- Job: the fixed barrel in a small robot arm's base. It carries the two bearings the whole arm turns on. 20 a year, indoors.
- Datum: bottom face, on the upright axis.
- Bearings, 40 × 52 × 7: lower one from 13 to 20 mm, upper one from 52 to 59, with loose sleeves between.
- Below: a foot with a 51.95 mm spigot, 2 high, and six M4 screws on a 59 mm circle. An encoder reader on it reaches 25.5 mm from the axis, up to 6 high. A 45 mm ring turns above it, up to 8.3, then a 43 mm hub.
- Above: a plate resting at 60, with a 51.95 mm spigot 1 deep, four M3 screws on a 59 mm circle (first at 77°), and a 4 mm pin standing 2 below it, 29.5 out at 210°.
- Covers: M3 screws from ±Y, at x = ±4.8, heights 7 and 43, with tips 27 mm from the axis.
- A 32 mm motor stands parallel, 50.25 mm away.
- Load: 30 N m overturning.

The bearings' mid-planes are 39 mm apart, so 30 N m puts 770 N on each. What matters is that their seats are in line. I turn the barrel from 6061-T6 and bore one straight 52 mm seat from the lower bearing's shoulder to the top, so both bearings share one cut.

The shoulder is a 48 mm bore, 4 mm long. It gives the outer ring 2 mm of support and clears the turning 43 mm hub. Below it the bore opens to 52 mm again, which makes room for the reader and centres the foot.

The outside is 66 mm, leaving 1.25 mm to the motor. The 7 mm wall puts the 59 mm screw circle in its middle, with 1.5 mm of metal each side of an M4 thread. Bending stress in the tube is under 2 MPa, so the screws set the wall, not the load.

The cover threads go right through the wall. The pin's tail gets a loose 4.2 mm hole, because the plate locates it.

The part in build123d (millimetres):

```python
"""Base housing. Its bottom face, the brief's datum, lies at Z = 19: take 19 off each Z for the brief's heights."""

import math
from collections import namedtuple
from build123d import *

YAW_RANGE = (-90, 150)
UP = (0, 0, 1)
DOWN = (0, 0, -1)
EDGE = 0.3  # chamfer on turned edges
PITCHES = {1.6: 0.35, 2: 0.4, 2.5: 0.45, 3: 0.5, 4: 0.7, 6: 1}
COUNTERBORE = {1.6: 3.2, 2: 4.2, 2.5: 4.8, 3: 6, 4: 8}
SUNK_HEAD = 2.24  # ISO 10642 head, in thread diameters
RUN_OUT = 2.5  # pitches of core hole under a blind thread
Bore = namedtuple("Bore", "place kind d depth through screw sink")  # place: the mouth, Z out of the metal
Turned = namedtuple("Turned", "outside inside edge", defaults=[(), EDGE])  # steps (diameter, from, to), and the chamfer outside
Bearing = namedtuple("Bearing", "name bore outside width bought grams")


def polar(radius, angle):
    return radius * math.cos(math.radians(angle)), radius * math.sin(math.radians(angle))


def spots(points, way=UP):
    return [Plane(point, z_dir=way).location for point in points]


def level(points, z, way=UP):
    return spots([(x, y, z) for x, y in points], way)


def bolt_circle(d, count, first=0):
    return [polar(d / 2, first + 360 * k / count) for k in range(count)]


def tapped(places, size, depth, through=False):
    return [Bore(place, "tap", size, depth, through, size, 0) for place in places]


def drilled(places, d, depth, through=True):
    return [Bore(place, "drill", d, depth, through, 0, 0) for place in places]


def revolved(points):
    """The solid that an outline of (radius, z) sweeps about Z."""
    return Solid.revolve(Face(Wire.make_polygon([(r, 0, z) for r, z in points])), 360, Axis.Z)


def bore_cutter(bore):
    r, cone = bore.d / 2, math.tan(math.radians(31))
    if bore.kind == "countersink":
        head = SUNK_HEAD * bore.screw / 2
        mouth = [*([(head, 0), (head, -bore.sink)] if bore.sink > 1 else [(head + bore.sink, 0)]), (r, r - head - bore.sink)]
    elif bore.kind == "counterbore":
        mouth = [(COUNTERBORE[bore.screw] / 2, 0), (COUNTERBORE[bore.screw] / 2, -bore.sink), (r, -bore.sink)]
    elif bore.kind == "ream":
        mouth = [(r + EDGE, 0), (r, -EDGE)]
    else:
        mouth = [(r, 0)]
    if bore.through:
        floor = [(r, -bore.depth), (0, -bore.depth)]
    elif bore.kind == "tap":
        core, end = r - PITCHES[bore.d] / 2, bore.depth + RUN_OUT * PITCHES[bore.d]
        floor = [(r, -bore.depth), (core, -bore.depth), (core, -end), (0, -end - core * cone)]
    else:
        floor = [(r, -bore.depth), (0, -bore.depth - r * cone)]
    return revolved([(0, 0), *mouth, *floor])


def drill(bores):
    """Cuts the holes in the part that is being built."""
    if bores:
        add([bore_cutter(bore).moved(bore.place) for bore in bores], mode=Mode.SUBTRACT)


def turned_outline(shape):
    """(radius, z) up the outside and down the inside, with a chamfer on each outer corner."""
    outside = [(d / 2, z) for d, *ends in shape.outside for z in ends]
    inside = [(d / 2, z) for d, *ends in shape.inside for z in ends] or [(0, outside[0][1]), (0, outside[-1][1])]
    corners, points = outside + inside[::-1], []
    for k, corner in enumerate(corners):
        here = Vector(corner)
        before, after = Vector(corners[k - 1]) - here, Vector(corners[(k + 1) % len(corners)]) - here
        edge = shape.edge if k < len(outside) else EDGE
        if corner[0] and after.cross(before).Z > 0 and min(before.length, after.length) > edge + 1.5 * EDGE:
            points += [tuple(here + side.normalized() * edge)[:2] for side in (before, after)]
        else:
            points.append(corner)
    return points


BEARING_6808 = Bearing("Bearing 6808", 40, 52, 7, "thin section bearing 40 x 52 x 7, radial, sealed, 3.4 kN", 33)
SEAM_SCREW = 4.8  # the cover screws lie this far to each side of X = 0
FOOT_TOP, HOUSING_TOP, HOUSING_D, HOUSING_BORE = 19, 79, 66, 48
HOUSING_CIRCLE = 59
YAW_BEARINGS = (32, 71)
YAW_MOTOR_ANGLE = 32
READER_ROOM = (52, 28)  # the housing's bore round the reader, and its top
BASE_SCREW_LEVELS = (26, 62)
YAW_STOP = (HOUSING_CIRCLE / 2, 180 + sum(YAW_RANGE) / 2)  # a pin in the motor plate: radius and angle
HOUSING = Turned([(HOUSING_D, FOOT_TOP, HOUSING_TOP)], [(READER_ROOM[0], FOOT_TOP, READER_ROOM[1]), (HOUSING_BORE, READER_ROOM[1], YAW_BEARINGS[0]), (BEARING_6808.outside, YAW_BEARINGS[0], HOUSING_TOP)])
base_screw_places = lambda y: [place for way in (-1, 1) for place in spots([(x, way * y, z) for x in (-SEAM_SCREW, SEAM_SCREW) for z in BASE_SCREW_LEVELS], (0, way, 0))]
HOUSING_BORES = (tapped(level(bolt_circle(HOUSING_CIRCLE, 6), FOOT_TOP, DOWN), 4, 9.5) + tapped(level(bolt_circle(HOUSING_CIRCLE, 4, 45 + YAW_MOTOR_ANGLE), HOUSING_TOP), 3, 7.5)
                 + tapped(base_screw_places(HOUSING_D / 2), 3, 10.5, True) + drilled(level([polar(*YAW_STOP)], HOUSING_TOP), 4.2, 2.5, False))
shape = HOUSING
holes = HOUSING_BORES

with BuildPart() as part:
    with BuildSketch(Plane.XZ):
        Polygon(*turned_outline(shape), align=None)
    revolve(axis=Axis.Z)
    drill(holes)

result = part.part
```
